Design the adjusting screw that throttles nitrogen of up to 1.2 bar in an aluminium manifold, at one port to about 20 L/h and at another to about 50 mL/s, and that keeps its setting for months; 800 are needed a year. From the port's face inward there are a 6 mm bore to 5 mm depth with a 30 degree lead-in, an M4 thread to 11.5, and a 3.3 mm chamber to 14.9, whose drill point runs down to a 1.5 mm hole with its edge at 15.4; gas enters the chamber from the side at 13.9 and leaves through that hole into a cross passage that begins at 16.7. A technician turns it with a screwdriver through a 7 mm hole in a sheet wall just outside the face.

Fine control calls for a slender needle in the 1.5 mm hole. Its cone has 5 degrees in all, so lifting it 0.14 mm, a fifth of a turn of M4, opens a ring only 0.006 mm wide. The larger flow is set near 0.7 mm, one full turn. Both flows are to be confirmed on the bench.

The screw is turned from stainless 303, with the cone, thread and head in line. The stem is 2.4 mm where the gas enters, which leaves 0.45 all round it in the chamber. The thread runs from 5.4 to 10.2 deep, below an undercut of 3 mm diameter.

The 5.9 mm head fills the bore and carries an O-ring of 1 mm cord in a groove 0.75 deep. The ring is squeezed by 20%: it seals the port, and its drag keeps the setting. Shut, the head stands 1 mm proud, with a 1 × 1 slot for the screwdriver.

The part in CadQuery (millimetres):

```python
"""Flow screw. A needle valve, drawn shut: its cone of 5 degrees closes the seat, and its O-ring keeps the setting."""

import math
import cadquery as cq


def tan(a):
    return math.tan(math.radians(a))


FLOW_Y = 60
MANIFOLD_W = 75.8
PASSAGE_D = 3.3
VALVE_PORTS = 8
GALLERY_Y = FLOW_Y + VALVE_PORTS
VALVES = [(-24, GALLERY_Y), (-8, GALLERY_Y), (8, GALLERY_Y + VALVE_PORTS), (24, GALLERY_Y)]

FLOW_SLOT = (1, 1)
FLOW_THREAD = (-5.4, -10.2)
FLOW_SEAT_D = 1.5
FLOW_SEAL = -2.6
FLOW_CHAMBER = MANIFOLD_W / 2 - VALVES[-1][0] + 1


def ring_groove(r, z, deep, wide):
    """The corners of an O-ring's groove, from below."""
    return [(r, z - wide / 2), (r - deep, z - wide / 2), (r - deep, z + wide / 2), (r, z + wide / 2)]


(start, end), r = FLOW_THREAD, FLOW_SEAT_D / 2
seat = -FLOW_CHAMBER - (PASSAGE_D / 2 - r) / tan(59)
section = [
    (0, 1), (2.95 - 0.3, 1), (2.95, 1 - 0.3),
    *ring_groove(2.95, FLOW_SEAL, 0.75, 1.4)[::-1],
    (2.95, start + 1.5), (1.5, start + 1.5), (1.5, start), (2, start), (2, end + 0.45), (1.55, end),
    (1.2, end), (1.2, seat + 1.6), (r + 0.05, seat + 1.15), (r - 0.1, seat - 2.3), (0, seat - 2.3),
]
screw = (
    cq.Workplane("XZ")
    .polyline(section)
    .close()
    .revolve(360, (0, 0, 0), (0, 1, 0))
    .faces(">Z")
    .workplane(origin=(0, 0, 1))
    .rect(8, FLOW_SLOT[0])
    .cutBlind(-FLOW_SLOT[1])
)

result = screw
```
